- Job: front housing of a four-pole surge protector, 72 x 90 mm. Datum: base centre, z from the rear edge.
- Four plug-in modules, 17.8 x 45, at x = ±9, ±27, seat at z = 18.5. Each has 8 x 1 blades at y = 14.5 and -18, a 3 x 5 pin at y = -6, and claws reaching y = ±23.5 with their locking faces at z = 45.8. Slots in its ends, 1.7 wide and 1.2 deep, 5 either side of its middle, run up to z = 36; inside its rim, beyond y = ±12, its underside is open to z = 21.9. Arc gas leaves its underside 4.4 from its middle toward +x, at y = 1, and must get out to the rail. Hand force 50 N.
- Live contacts under the blades reach z = 15.8. A 12 mm finger mustn't touch them with a module out.
- Six M5 screws at y = 34.6 (each module) and y = -34.6 (x = 9, 27): heads 9.5 across, captive, size 2 driver.
- At each screw: 8.2 mm wire, sill z = 10.4; busbar fork 12 x 2 on z = 36.5, line forks at 17.8 to 18 pitch.
- Rear body: 69.2 x 86.7, with barbs at its ends (x = ±10.5, z = 7.4) and sides (y = ±33.5, z = 5).
- 35 mm rail along x, its front at z = 5. Its latch, 11.4 wide at x = 0, top at z = 4.25, passes under the end at y = -45; a post at y = -22.7 ends its 2.7 mm pull, backed by a hole in the rear body.
- Copper terminal strips, top at z = 7.8, to be kept down at y = 19.2 and -22.7 under each module.
- Blanking panel, 12.8 x 6.1, for a signal port in the end at y = -45: centre x = -26, z = 10.5.
- Distribution board's front panel: its back at z = 50.
- Four mould slides at most; 100,000 a year.

Everything the electrician touches meets here, so I make it one PC-ABS V0 moulding: a U with a bay for the modules between two shoulders. The shoulders stop at z = 48, 2 mm behind the board's front panel.

Collars round the blade slots rise to z = 21.7. That puts a finger in an empty bay more than 5.5 mm above the contacts. Pointed ribs, 1.4 mm thick, guide each module's ends.

The claws lock in grooves at y = ±23.55. The grooves run out through the cover's sides, so that the side slides can form them. The other slides form the wire entries and fork slots.

Screw wells narrow to 7.4 mm: a driver passes, the 9.5 mm head doesn't. Wire throats are 8.3 mm square. Fork slots are 12.4 x 2.2 mm, and 13.0 mm wide at the line end, where four forks at 17.8 mm pitch must enter together. Barriers 1.6 mm thick hang between the line terminals.

CAD program (build123d, mm):

```python
"""Cover."""

from math import radians, sqrt, tan
from build123d import *

DRAFT = 0.55
FIT, SLIDE, PLAY, SNAP_SLACK = 0.1, 0.15, 0.2, 0.25  # room a side
LEAN = tan(radians(DRAFT))
PITCH = 18
POLES = [PITCH * (i - 1.5) for i in range(4)]
EARTHS = POLES[2:]
WIDTH, LENGTH, SHOULDER, WALL, SIDE_WALL, CORNER_R = 4 * PITCH, 90, 48, 1.4, 1.2, 0.6
BEVEL, HEEL = (4.2, 2), (6, 2.5)
BAY, BAY_FLOOR, BAY_LEAD, SKIRT, NICK, NOTCH = 45.3, 18.5, 0.5, 4, 4.8, 8
SCREW_Y, WELL_D, WELL_WALL, WELL_STEP, FUNNEL = 34.6, 7.4, 1.3, 44.8, 0.7
TERMINALS = [(x, SCREW_Y) for x in POLES] + [(x, -SCREW_Y) for x in EARTHS]
ENTRY_Z, ENTRY_MOUTH, SILL, ENTRY = 15.4, (10, 11), 10.4, (8.3, 8.3)  # passes the 8.2 gauge of 35 mm2 stranded wire, and stops the IEC 61032 finger
FORK_Z, FORK_MOUTH, FORK = 37.2, (12.6, 4), (12.4, 2.2)  # takes a comb fork 12 x 2, so its side funnels are narrow
LINE_FUNNEL, COMB_PLAY = 0.4, 0.6  # line end: the finger stops further out, and four forks at 17.8 go in
ROOF_RIB, ROOF_PITCH = 1.8, 3.8
FIELD, FIELD_Z, WELL_FIELD, SINK = (33, 37), 24.6, 9.8, 0.25
PORT = (13, 6.3)
PORT_X = -26
PORT_Z = 10.5
END_SNAP = (2.4, 1.8)
END_SNAP_X = 10.5
SIDE_SNAP = (5, 2.6)
SIDE_SNAP_Y = 33.5
PEG, PEG_OFF, BARRIER_T = (6, 1.4), 4.7, 1.6
RIB_X = 5
RIB_T = 1.4
RIB_OUT = 1.1
RIB_H = 16
COLLAR, COLLAR_TOP, SLOT, SLOT_MOUTH = (11.5, 4.5), 21.7, (8.6, 1.4), (9.2, 2.2)
VENT, VENT_AT = (4, 6), (4.4, 1)
GROOVE_Z, GROOVE_Y = (43.9, 46), 23.55
TIE_TOP = 23
RAIL_Z = 5
RAIL_HALF = 17.7
TROUGH_Z = 6.6
DECK_UNDER = 7.4
LATCH_W = 11.4
GUIDE_X = LATCH_W / 2 + SLIDE
STOP = (5.6, 2.6)
STOP_Y = -22.7
STOP_TIP = 2.9
BAR_T = 1.2
TIP_Y = 40.8
TONGUE_Z = SILL + ENTRY[1]  # level with the entry's roof
TONGUE_TOP = TONGUE_Z + BAR_T
BACKING_T = 2
SCREW_L = 14
HEAD_D = 9.5
HEAD_H = 3.7
HEAD_R = 2.2
SADDLE_Z, TIP_GAP = TONGUE_TOP + BACKING_T, 0.6  # the gap keeps the screw's tip off the terminal below it
HEAD_Z = SADDLE_Z + TIP_GAP + SCREW_L
FREE_LIFT = 4.2
WELL_END = HEAD_Z + FREE_LIFT + HEAD_H - HEAD_R + sqrt(HEAD_R**2 - (WELL_D / 2 + PLAY - HEAD_D / 2 + HEAD_R) ** 2)
KEY, KEY_Y = (3, 5, 7), -6
LINE_Y, EARTH_Y = 14.5, -18  # each module's two blades
SOCKETS = [(x, y) for y in (LINE_Y, EARTH_Y) for x in POLES]


def span(u0, u1, v0, v1, mode=Mode.ADD):
    """A rectangle in the current sketch, from edge to edge."""
    with Locations(((u0 + u1) / 2, (v0 + v1) / 2)):
        Rectangle(abs(u1 - u0), abs(v1 - v0), mode=mode)


def outline(points, mode=Mode.ADD):
    """A polygon in the current sketch."""
    area = sum(a[0] * b[1] - a[1] * b[0] for a, b in zip(points, points[1:] + points[:1]))
    Polygon(*(points if area > 0 else points[::-1]), align=None, mode=mode)


def both_sides(half):
    return half + [(-u, v) for u, v in half[::-1]]


def outward():
    """Each terminal's place across the base, turned so that its wire comes from +y."""
    return [Location((x, 0, 0), 0 if y > 0 else 180) for x, y in TERMINALS]


def cover_profile(inset):
    y, top, bay = LENGTH / 2, SHOULDER - inset, BAY / 2 + inset
    return both_sides([(y, 0), (y, top - BEVEL[1]), (y - BEVEL[0], top), (bay + (SHOULDER - BAY_FLOOR) * LEAN, top), (bay, BAY_FLOOR - inset)])


def cover_room():
    with BuildPart() as room:
        with BuildSketch():
            Rectangle(WIDTH - 2 * SIDE_WALL, LENGTH - 2 * WALL)
        extrude(amount=SHOULDER, taper=DRAFT)
        with BuildSketch(Plane.YZ):
            outline(cover_profile(WALL))
        extrude(amount=WIDTH / 2, both=True, mode=Mode.INTERSECT)
        fillet(room.edges().filter_by_position(Axis.Z, BAY_FLOOR, SHOULDER), 0.4)
    return room.part


def catch_grooves():
    """The grips' claws catch in these. Side cores form them, so they run out on the cover's sides"""
    with BuildPart() as grooves:
        with BuildSketch(Plane.YZ):
            span(GROOVE_Y - 3, GROOVE_Y, *GROOVE_Z)
            span(3 - GROOVE_Y, -GROOVE_Y, *GROOVE_Z)
        extrude(amount=WIDTH / 2, both=True, taper=-DRAFT)
    return grooves.part


def entries():
    """Funnelled wire entries and fork slots."""
    with BuildPart() as openings:
        for x, y in TERMINALS:
            wall, funnel, wider = (LENGTH / 2, LINE_FUNNEL, COMB_PLAY) if y > 0 else (SINK - LENGTH / 2, FUNNEL, 0)
            for z, mouth, sill, throat, extra in (ENTRY_Z, ENTRY_MOUTH, SILL, ENTRY, 0), (FORK_Z, FORK_MOUTH, HEAD_Z, FORK, wider):
                for depth, middle, (w, h) in (0, z, mouth), (funnel, sill + throat[1] / 2, throat), (abs(wall) - TIP_Y, sill + throat[1] / 2, throat):
                    with BuildSketch(Plane((x, wall, middle), (1, 0, 0), (0, -y, 0)).offset(depth)):
                        Rectangle(w + extra, h)
                loft(ruled=True)
    return openings.part


front, inside = Plane.XZ.offset(LENGTH / 2), WIDTH / 2 - SIDE_WALL
with BuildPart() as cover:
    with BuildSketch(Plane.YZ):
        outline(cover_profile(0))
    extrude(amount=WIDTH / 2, both=True)
    fillet([e for e in cover.edges().filter_by(Axis.Z) if abs(e.center().Y) > SCREW_Y], CORNER_R)
    chamfer(cover.edges().filter_by(Axis.X).group_by(Axis.Z)[-1].sort_by(Axis.Y)[1:3], BAY_LEAD)
    add(cover_room(), mode=Mode.SUBTRACT)
    with BuildSketch(Plane.YZ):  # heels and rail notch
        outline([(LENGTH / 2 - HEEL[0], 0), (LENGTH / 2, 0), (LENGTH / 2, HEEL[1])])
        mirror(about=Plane.YZ)
        RectangleRounded(2 * RAIL_HALF, 2 * NOTCH, 1)
    extrude(amount=WIDTH / 2, both=True, mode=Mode.SUBTRACT)
    with BuildSketch(Plane.XZ):  # lower edge of the end walls, nicked for the latch and under the snap windows
        span(0, inside, 0, SKIRT)
        span(0, GUIDE_X + 0.7, 0, NICK)
        span(END_SNAP_X - END_SNAP[0] / 2 - PLAY, END_SNAP_X + END_SNAP[0] / 2 + PLAY, 0, NICK)
        mirror(about=Plane.YZ)
    extrude(amount=LENGTH, both=True, mode=Mode.SUBTRACT)
    with BuildPart():
        with BuildSketch(Plane.XY.offset(SHOULDER)):  # barriers between the poles
            with GridLocations(PITCH, 0, 3, 1):
                span(-BARRIER_T / 2, BARRIER_T / 2, BAY / 2, LENGTH / 2 - PLAY)
        extrude(amount=TIE_TOP + 2 * PLAY - SHOULDER, taper=DRAFT)
        with BuildSketch(Plane.XY.offset(SHOULDER)):  # ribs that roof each entry as far as its tongue
            with Locations(outward()), GridLocations(ROOF_PITCH, 0, 2, 1):
                span(-ROOF_RIB / 2, ROOF_RIB / 2, TIP_Y + FIT, LENGTH / 2 - PLAY)
        extrude(amount=TONGUE_Z - SHOULDER, taper=DRAFT)
        with BuildSketch(Plane.XY.offset(SHOULDER)):  # backs of the catch grooves
            with GridLocations(0, 2 * GROOVE_Y + WALL, 1, 2):
                Rectangle(WIDTH - SIDE_WALL, WALL)
        extrude(amount=GROOVE_Z[0] - WALL - SHOULDER, taper=DRAFT)
        with BuildSketch(Plane.YZ):
            outline(cover_profile(WALL / 2))
        extrude(amount=WIDTH / 2, both=True, mode=Mode.INTERSECT)
    add(catch_grooves(), mode=Mode.SUBTRACT)
    with BuildSketch(Plane.XY.offset(SHOULDER - WALL)):  # screw wells
        with Locations(TERMINALS):
            Circle(WELL_D / 2 + WELL_WALL)
    extrude(amount=WELL_END - SHOULDER + WALL, taper=DRAFT)
    with BuildPart(mode=Mode.PRIVATE) as well:
        r = WELL_D / 2
        with BuildSketch(Plane.XZ):
            outline([(0, WELL_END), (r + PLAY, WELL_END), (r + 0.1, WELL_STEP), (r, WELL_STEP),
                     (r + 0.1, SHOULDER - 0.5), (r + 0.5, SHOULDER), (0, SHOULDER)])
        revolve()
    with Locations(TERMINALS):
        add(well.part, mode=Mode.SUBTRACT)
    with BuildSketch(Plane.XY.offset(SHOULDER)):  # sunk field round the earth screws
        with Locations((PITCH, -SCREW_Y)):
            SlotCenterToCenter(PITCH, WELL_FIELD)
    extrude(amount=-SINK, mode=Mode.SUBTRACT)
    with BuildSketch(front):  # sunk field round the earth entries, relief under the signal port
        with Locations((PITCH, FIELD_Z)):
            RectangleRounded(*FIELD, 3)
        with Locations((PORT_X, SKIRT)):
            Trapezoid(PORT[0] + 4, PORT_Z - PORT[1] / 2 - SKIRT, 55, align=(Align.CENTER, Align.MIN))
    extrude(amount=-SINK, mode=Mode.SUBTRACT)
    add(entries(), mode=Mode.SUBTRACT)
    with BuildSketch(front):  # signal port
        with Locations((PORT_X, PORT_Z)):
            Rectangle(*PORT)
    extrude(amount=-2 * WALL, mode=Mode.SUBTRACT)
    for plane, apart, z, size in (Plane.XZ, END_SNAP_X, DECK_UNDER, END_SNAP), (Plane.YZ, SIDE_SNAP_Y, RAIL_Z, SIDE_SNAP):
        with BuildSketch(plane):  # snap windows
            with Locations((-apart, z - SNAP_SLACK), (apart, z - SNAP_SLACK)):
                Rectangle(*size, align=(Align.CENTER, Align.MIN))
        extrude(amount=LENGTH, both=True, mode=Mode.SUBTRACT)
    with BuildPart() as ribs:  # two pointed guide ribs at each end of a cartridge
        with BuildSketch(Plane.XY.offset(BAY_FLOOR)):
            with GridLocations(PITCH, BAY, 4, 2), GridLocations(2 * RIB_X, 0, 2, 1):
                Rectangle(RIB_T, 2 * RIB_OUT)
        extrude(amount=RIB_H, taper=DRAFT)
        extrude(ribs.faces().group_by(Axis.Z)[-1], amount=1, taper=15)
    with BuildSketch(Plane.XY.offset(BAY_FLOOR)):  # collars keep a finger in an empty bay 5.5 from the clips
        with Locations(SOCKETS):
            Rectangle(*COLLAR)
    extrude(amount=COLLAR_TOP - BAY_FLOOR, taper=DRAFT)
    with BuildPart(mode=Mode.PRIVATE) as slot:
        for z, size in (BAY_FLOOR - WALL, SLOT), (COLLAR_TOP, SLOT_MOUTH):
            with BuildSketch(Plane.XY.offset(z)):
                Rectangle(*size)
        loft(ruled=True)
    with Locations(SOCKETS):
        add(slot.part, mode=Mode.SUBTRACT)
    with BuildSketch(Plane.XY.offset(BAY_FLOOR)):  # coding holes, and vents that lead arc gas through the base to the rail
        with Locations([(x, KEY_Y) for x in POLES]):
            Rectangle(KEY[0] + 4 * PLAY, KEY[1] + 4 * PLAY)
        with Locations([(x + VENT_AT[0], VENT_AT[1]) for x in POLES]):
            Rectangle(*VENT)
    extrude(amount=-WALL, mode=Mode.SUBTRACT)
    with BuildSketch(Plane.XY.offset(BAY_FLOOR - WALL)):  # pegs that keep the terminals down
        with Locations([(x, y) for x in POLES for y in (LINE_Y + PEG_OFF, EARTH_Y - PEG_OFF)]):
            Rectangle(*PEG)
    extrude(amount=TROUGH_Z + BAR_T + PLAY - BAY_FLOOR + WALL, taper=DRAFT)
    with BuildSketch(Plane.XY.offset(BAY_FLOOR - WALL)):  # post that stops the latch
        with Locations((0, STOP_Y)):
            Rectangle(*STOP)
    extrude(amount=STOP_TIP - BAY_FLOOR + WALL, taper=DRAFT)

result = cover.part
```
